Under each work spindle of a painting table hangs a gear motor that must be kept clear of overspray from below and from the sides. Each table has two such motors, so we need 400 a year.

Datum: the spindle axis, with the underside of the surrounding tube frame as z = 0. The frame is 50 mm high. Its outer faces lie at x = ±230 and y = ±160. The motor reaches down to z = -12. On each x face are two M5 threads at y = ±100, z = 25, whose flanges stand 0.5 mm proud. The welded frame varies by about a millimetre.

Thinner used for cleaning must not collect. The shield must come off for service from below, and its edges are within reach of the loader's hands. It bears only its own weight.

A shallow pan in 2 mm S235 is stiff enough for its own weight. It is cut by laser and folded up on four sides from one blank, then painted.

The pan's underside lies at z = -24. Its inner floor is then at -22, 10 mm below the motor. The side walls stand 463 mm apart inside, which is the 460 mm frame plus two proud flanges and 2 mm of play. They rise 59 mm, to 10 mm above the screws. Holes of 6.6 mm for M5 take up 0.8 mm of the frame's variation each way along y and z, but none of it in width. That is what the play is for: with walls 461 mm apart, the pan would be 1 mm too narrow for a frame 1 mm too wide, and would have to be forced on. At 463 mm it still has 1 mm to spare there, and the screws draw the walls in against the flanges.

The end walls are 300 mm apart outside, so they come up under the cross tubes, and stop 0.5 mm short of them. That closes the ends without a second row of screws.

The four corners stay open, so thinner runs out and no corner needs welding. The side walls' outer edges are broken by 0.5 mm for the loader's hands. So are the end walls' four outer upright edges, since a hand can reach them too at the open corners.

CAD program (CadQuery, mm):

```python
"""Station pan."""

import cadquery as cq

EDGE_BREAK = 0.5  # on cut edges that a hand meets, where the piece is too large to tumble
BAR = 50
LADDER_W = 460
STATION_L = 320
PAN_T = 2
PAN_DEEP = 24
PAN_SCREWS = 200
PAN_PLAY = 2  # the side walls stand so much wider apart than frame and flanges; the screws draw them in
RIVET_NUT_HEAD = 0.5


def channel(plane, width, high, thickness, length):
    """A bent U, open upward, with an inside radius of one thickness."""
    w, t = width / 2, thickness
    return (
        cq.Workplane(plane)
        .workplane(offset=-length / 2)
        .moveTo(-w, high)
        .lineTo(-w, 2 * t)
        .tangentArcPoint((2 * t, -2 * t))
        .lineTo(w - 2 * t, 0)
        .tangentArcPoint((2 * t, 2 * t))
        .lineTo(w, high)
        .lineTo(w - t, high)
        .lineTo(w - t, 2 * t)
        .tangentArcPoint((-t, -t))
        .lineTo(2 * t - w, t)
        .tangentArcPoint((-t, t))
        .lineTo(t - w, high)
        .close()
        .extrude(length)
    )


PAN_W, PAN_L, PAN_SIDE = LADDER_W + 2 * (RIVET_NUT_HEAD + PAN_T) + PAN_PLAY, STATION_L - 20, PAN_DEEP + BAR / 2 + 10
SIDE_WALL_L = PAN_L - 2 * (2 * PAN_T + 2)
END_WALL_L = PAN_W - 2 * (2 * PAN_T + 2)


def make_station_pan():
    """Shields the spindle drive from overspray; its corners are open, so that thinner runs off. Its underside is on z = 0 here, which is 24 below the frame's underside."""
    # round each side wall, whose outer edge is broken
    side_uprights = (
        cq.Workplane("XY")
        .rarray(PAN_W, SIDE_WALL_L, 2, 2)
        .polygon(4, 2 * EDGE_BREAK)
        .extrude(PAN_SIDE)
    )
    side_tops = (
        cq.Workplane("XZ")
        .workplane(offset=-SIDE_WALL_L / 2)
        .pushPoints([(-PAN_W / 2, PAN_SIDE), (PAN_W / 2, PAN_SIDE)])
        .polygon(4, 2 * EDGE_BREAK)
        .extrude(SIDE_WALL_L)
    )
    # the end walls' outer upright edges, which are broken too
    end_uprights = (
        cq.Workplane("XY")
        .rarray(END_WALL_L, PAN_L, 2, 2)
        .polygon(4, 2 * EDGE_BREAK)
        .extrude(PAN_DEEP)
    )
    screw_holes = (
        cq.Workplane("YZ")
        .workplane(offset=-PAN_W / 2 - 1)
        .pushPoints([(-PAN_SCREWS / 2, PAN_DEEP + BAR / 2), (PAN_SCREWS / 2, PAN_DEEP + BAR / 2)])
        .circle(6.6 / 2)
        .extrude(PAN_W + 2)
    )
    return (
        channel("XZ", PAN_W, PAN_SIDE, PAN_T, SIDE_WALL_L)
        .cut(side_uprights)
        .cut(side_tops)
        .union(channel("YZ", PAN_L, PAN_DEEP - 0.5, PAN_T, END_WALL_L))
        .cut(end_uprights)
        .cut(screw_holes)
    )


result = make_station_pan()
```
